- Four of these hold the plastic hood of a small tug to its flat control deck: 240 a year.
- Datum: deck surface for height, the tug's middle for x.
- The hood's screw, an M5 with a shoulder, comes in sideways 25 mm above the deck. It needs an upright seat at x 219.6, facing outward.
- A rubber grommet, 18 mm across, is squeezed against that seat.
- The deck has two M4 threads for each bracket at x 198.6, 14 mm apart along the tug.
- Load: 100 N sideways at the hood's screw when someone leans on the hood.
- A screwdriver or key must reach the deck's screws from above.

An angle is all this takes: a foot for the deck's screws and an upright for the hood's. It is laser-cut from 5 mm S235 and bent once, with a 5 mm inside radius.

The thickness comes from the M5 thread, which is tapped straight into the upright and gets six turns. A nut there would be out of reach once the hood is on.

The upright is 34 mm high, so the 18 mm grommet, centred at 25 mm, bears on metal all round. The bracket is 30 mm wide, which leaves room for two 4.5 mm holes side by side in the foot. The foot runs 30 mm inward, and its holes lie 21 mm from the outer face, clear of the bend and open to a key from above.

A 100 N push, 20 mm above the foot, bends the upright with 2 N m. Over 125 mm³ that is 16 MPa. Zinc plating suits the dry interior.

CAD program (build123d, mm):

```python
"""Hood bracket."""

import math
from build123d import *

WALL = 3
DECK_Z = 320
HOOD_HALF = 226
HOOD_DRAFT = 1.5
HOOD_SCREW_Z = 345
SQUEEZE = 0.3
SHELL_LIPS = (3, 1.5)
HOOD_BRACKET_T, HOOD_BRACKET_W, HOOD_BRACKET_FOOT = 5, 30, 30
HOOD_BRACKET_X = HOOD_HALF - WALL - SHELL_LIPS[0] + SQUEEZE - (HOOD_SCREW_Z - DECK_Z) * math.tan(math.radians(HOOD_DRAFT))
CLEAR = {3: 3.4, 4: 4.5, 5: 5.5, 6: 6.6, 8: 9, 10: 11}
UP = (0, 0, 1)
LEFT = (1, 0, 0)


def spot(point, way=UP):
    """A place whose z axis points this way."""
    return Location(Plane(point, z_dir=way))


def bent(middle, t, r):
    """The section of a sheet t thick along its middle line, bent with the inside radius r."""
    with BuildSketch() as section:
        with BuildLine():
            FilletPolyline(*middle, radius=r + t / 2)
        trace(line_width=t)
    return section.sketch


HOOD_BRACKET_HOLES = [(HOOD_BRACKET_X - HOOD_BRACKET_FOOT + 9, y) for y in (-7, 7)]

t, high = HOOD_BRACKET_T, HOOD_SCREW_Z - DECK_Z
with BuildPart() as bracket:
    section = bent([(HOOD_BRACKET_X - HOOD_BRACKET_FOOT, t / 2), (HOOD_BRACKET_X - t / 2, t / 2), (HOOD_BRACKET_X - t / 2, high + 9)], t, t)
    extrude(Plane.XZ * section, HOOD_BRACKET_W / 2, both=True)
    with Locations(*HOOD_BRACKET_HOLES):
        Hole(CLEAR[4] / 2)
    with Locations(spot((HOOD_BRACKET_X, 0, high), LEFT)):
        Hole(5 / 2, t)

result = bracket.part
```
